- Job: press the two copper legs of a contact jaw onto a fuse blade with 220 to 260 N each, for the life of the switch.
- Datum: underside of the copper bar below the jaw, on the jaw's centre line.
- Bar: 40 mm wide. Two M5 screws, 12 mm apart along the centre line, come up from below with 11 mm washers and can clamp the spring under the bar.
- Jaw: 30 mm long; its legs are 12 mm apart outside with the blade in. Pressure is wanted 45 mm above the datum. Lower down the jaw is 30 mm wide.
- Room: 58 mm across up to 32 mm above the datum and 52 mm across from there up, both centred on the jaw; 55 mm above the datum.
- The conductor carries 630 A AC, so no steel loop may close round it.
- Indoor air; 120,000 a year.

The force has to come from steel, since copper would relax. A U of C45 strip, 24 x 2.5 mm, passes under the bar and up both sides, and its open top leaves no closed loop.

The knees stand 6.4 mm apart when free and 12 mm on the jaw, so each leg opens 2.8 mm. The leg is 46 mm high and about 20 mm of foot beyond the washer also bends. Together they give roughly 85 N/mm, or 240 N.

That force makes 11 Nm at the foot. In the full width this is about 440 MPa. Across the two screw holes 13.4 mm remain, and the stress could reach 800 MPa if the clamping took none of it. The strip is therefore hardened to 45 HRC.

It is bent soft in a progressive die, then hardened and zinc-flake coated. The legs lean in at 30° to rounded knees and flare out above them. The model shows the free shape, with 6.4 mm between the knees. Before the die is made, its drawing must ask for this gap after hardening. A spring made to the shape it takes on the jaw, with 12 mm between the knees, would not press at all. Placed on the jaw in an assembly, the model therefore overlaps each leg by 2.8 mm.

The model, in build123d:

```python
"""Contact spring, drawn free, with its knees 6.4 apart; the jaw with the blade in opens them to 12. The bar's underside, the datum, is at z = 25."""

from math import cos, radians, tan
from build123d import *

BLADE_T = 6
BAR_Z = 25
JAW_T = 3
JAW_SCREW_PITCH = 12
JAW_HOLE = 5.3
JAW_X = (BLADE_T + JAW_T) / 2
JAW_TOP = 77
SPRING_W, SPRING_T, SPRING_R, SPRING_X, SPRING_Z, SPRING_LEAN = 24, 2.5, 4, 25.5, 70, radians(30)  # presses with 240 N at SPRING_Z
SPRING_OPENING = 2.8  # the jaw pushes each knee out by this, which gives the 240 N
KNEE_X = JAW_X + (JAW_T + SPRING_T) / 2 - SPRING_OPENING - (SPRING_R + SPRING_T / 2) * (1 / cos(SPRING_LEAN) - 1)
SPRING_LINE = [(SPRING_X, BAR_Z - SPRING_T / 2), (SPRING_X, SPRING_Z - (SPRING_X - KNEE_X) / tan(SPRING_LEAN)), (KNEE_X, SPRING_Z),
               (KNEE_X + (JAW_TOP - SPRING_Z) * tan(SPRING_LEAN), JAW_TOP)]


def both(half):
    """The points of one side, led by their twins across x = 0."""
    return [(-x, y) for x, y in half[::-1]] + half


def strip(line, thickness, radius):
    """The section of a strip bent along a middle line, with this inside radius."""
    with BuildSketch() as section:
        with BuildLine():
            FilletPolyline(*line, radius=radius + thickness / 2)
        trace(line_width=thickness)
    return section.sketch


line = SPRING_LINE
width = SPRING_W
thickness = SPRING_T
radius = SPRING_R

with BuildPart() as clip:
    with BuildSketch(Plane.XZ):
        add(strip(both(line), thickness, radius))
    extrude(amount=width / 2, both=True)
    with Locations((0, 0, line[0][1])), GridLocations(0, JAW_SCREW_PITCH, 1, 2):
        Cylinder(JAW_HOLE / 2, thickness, mode=Mode.SUBTRACT)

result = clip.part
```
